Two bead-threading columns and a control box stand on top of a mast, on an embroidery head that shakes. This part joins them. Positions are x, y in mm, with z = 0 on the mast's top.

- Mast: M4 threads at (12, −2.5), (28, −2.5) and (39.5, −14).
- Column A's upright: two M3 screws at (−2.5, 41.4) and (2.4, 46.4). Column B's: (36.1, −31.1) and (41.0, −36.1). Both stand on a level face at z = 9.
- Column A, 25 wide and 23 deep, passes down through this level. The middle of its front face is at (5.2, 17.4) and looks toward (−x, −y). Its front corner on the (−x, +y) side is cut off by 7 × 7, the other front corner by 1.5 × 1.5. It slides in from the (+x, +y) side.
- Column B stays beyond the line x + y = −9.2.
- Control box: two M3 screws into an upright face at y = 55, at x = 2.5 and 12.5, z = 4.5.
- Each column weighs 1.3 kg loaded, with its centre up to 150 above the part; allow 1 g sideways.
- 600 a year.

Everything meets on one level, so a flat plate does it: 6061 aluminium, 9 mm thick, milled in outline with its holes.

Column A decides the shape. It needs a notch open toward (+x, +y), 0.3 mm clear of the column, yet its upright stands on the far side of that notch. The notch follows the column's cut corner, which leaves a neck 13 mm wide beside it. With 1.3 kg at 1 g, 150 mm up, the neck sees 1.9 N m. Its section modulus is 13 × 9² / 6 = 175 mm³, so the stress is 11 MPa. The notch's inner corners are rounded to 2.5 mm for the cutter, which leaves only 0.1 mm at the corners of the column's cut.

The edge beside column B runs parallel to it with a gap of 1.5 mm. The mast's M4 heads sink 4.2 mm, below the top face. The uprights' M3 threads go right through and are 9 mm long. The two M3 holes for the control box are blind, in the 9 mm edge. With 5.4 mm of thread and the usual three pitches below it they would be 6.9 mm deep, and the one at x = 2.5 would end 0.2 mm short of the upright's thread at (2.4, 46.4), so the drill's 0.75 mm point would break into it. The box's screws enter 4.6 mm, so both holes have 5 mm of thread in a hole 6 mm deep, plus the drill's point. That leaves 0.4 mm of metal before the upright's thread, and only two pitches below their own, so they need a bottoming tap.

The part in build123d (millimetres):

```python
"""Base plate."""

import math
from build123d import *

PITCH = {2: 0.4, 2.5: 0.45, 3: 0.5, 4: 0.7, 5: 0.8}  # ISO 261
CLEAR = {2: 2.4, 2.5: 2.9, 3: 3.4, 4: 4.5}  # ISO 273
SINK = {2: 4.2, 2.5: 5, 3: 6, 4: 7.6}  # counterbores
MAST_TOP_SCREWS = [(12, -2.5), (28, -2.5), (39.5, -14)]
BASE_Z, BASE_T, BASE_BACK = 404, 9, 55
COL_W = 25
FOOT_CHAMFER = 7
UPRIGHT_U = -15
UPRIGHT_FEET = [(-3.5, -10), (3.5, -10)]
CHANNELS = {
    "A": dict(face=(8.6, -16), turn=225, z=403.5, bowl=(-25.4, -20.4), linkage=255, side=-1, hopper=138, hood=(90, 19.5, 13.5, 22), inlet=(180, 68, 22, 58.5), hook=(18, 0),
              sensor=(-1, 37, 10), belt=134, feeder=2),
    "B": dict(face=(-36, 19), turn=135, z=399, bowl=(-28.8, 23.7), linkage=-3.4, side=1, hopper=-88, hood=(0, -16, 18.5, 30), inlet=(178, 82, 49, 48), hook=(44, 22, 0),
              sensor=(1, 35.5, 3), belt=92, feeder=1),
}
BOX_AT = (19.5, 459.5)
BACK_HOLES = [(x, -51) for x in (-13, -3, 7, 17)]
PX = (1, 0, 0)
PY = (0, 1, 0)
PZ = (0, 0, 1)
CUT = Mode.SUBTRACT
HANGING = (Align.CENTER, Align.CENTER, Align.MAX)


def polar(radius, angle, about=(0, 0)):
    return about[0] + radius * math.cos(math.radians(angle)), about[1] + radius * math.sin(math.radians(angle))


def turned(point, angle, about=(0, 0)):
    """A point of a frame that stands at about, turned by angle."""
    return polar(point[1], angle + 90, polar(point[0], angle, about))


def diagonal(a, b):
    """(x, y) of a point a toward (-x, +y) and b toward (-x, -y)."""
    return turned((a, b), 135)


def in_plan(key, point):
    """(x, y) of a point (u, v) of that channel's column."""
    return turned(point, CHANNELS[key]["turn"], diagonal(*CHANNELS[key]["face"]))


def outline(corners):
    """A closed sketch through corners (x, y) or (x, y, radius)."""
    with BuildSketch() as sketch:
        Polygon(*[c[:2] for c in corners], align=None)
        for x, y, radius in (c for c in corners if len(c) == 3):
            fillet(sketch.vertices().sort_by_distance((x, y, 0))[0], radius)
    return sketch.sketch


def prism(axis, shape, a, b, mode=Mode.ADD):
    """Extrudes corners or a sketch, drawn in the other two coordinates, from a to b along the axis."""
    a, b = sorted((a, b))
    plane, way = {"X": (Plane.YZ.offset(a), PX), "Y": (Plane.XZ.offset(-a), PY), "Z": (Plane.XY.offset(a), PZ)}[axis]
    extrude(plane * (outline(shape) if isinstance(shape, list) else shape), b - a, dir=way, mode=mode)


def on(axis, level, points):
    """Points of a face that lies at level on the axis."""
    return [{"X": (level, a, b), "Y": (a, level, b), "Z": (a, b, level)}[axis] for a, b in points]


def drill(points, way, d, depth):
    """Holes into a face that looks toward way."""
    with Locations(*[Plane(p, z_dir=way) for p in points]):
        Cylinder(d / 2, depth, align=HANGING, mode=CUT)


def tap(points, way, m, depth, blind=True, runout=3):
    """runout: how many pitches a blind hole goes on below its thread."""
    drill(points, way, m, depth)
    if blind:
        drill(points, way, round(m - PITCH[m], 2), depth + runout * PITCH[m])


def counterbore(points, way, m, sink, depth):
    drill(points, way, SINK[m], sink)
    drill(points, way, CLEAR[m], depth)


def upright_feet(key):
    return [in_plan(key, (UPRIGHT_U + du, dv - COL_W / 2)) for du, dv in UPRIGHT_FEET]


def back_screws():
    return [(BOX_AT[0] - x, BOX_AT[1] + y - BASE_Z) for x, y in BACK_HOLES[2:]]


gap, half, corner = 0.3, COL_W / 2 + 0.3, FOOT_CHAMFER + 0.2
notch = [(-14, half, 2), (gap, half, 2.5), (gap, corner - half, 2.5), (gap - corner, -half, 2.5), (-33, -half, 1)]  # round column A
with BuildPart() as base:
    prism("Z", [(-12, BASE_BACK, 1), (-12, 5, 1), (*diagonal(-62, 5), 1), (*diagonal(-62, -10), 2), (47, -5, 3),
                *[(*in_plan("A", (u, v)), radius) for u, v, radius in notch], (20, BASE_BACK, 1)], 0, BASE_T)
    counterbore(on("Z", BASE_T, MAST_TOP_SCREWS), PZ, 4, 4.2, BASE_T)
    tap(on("Z", BASE_T, upright_feet("A") + upright_feet("B")), PZ, 3, BASE_T, blind=False)
    tap(on("Y", BASE_BACK, back_screws()), PY, 3, 5, runout=2)  # bottoming tap: the drill's point stays clear of the upright's thread

result = base.part
```
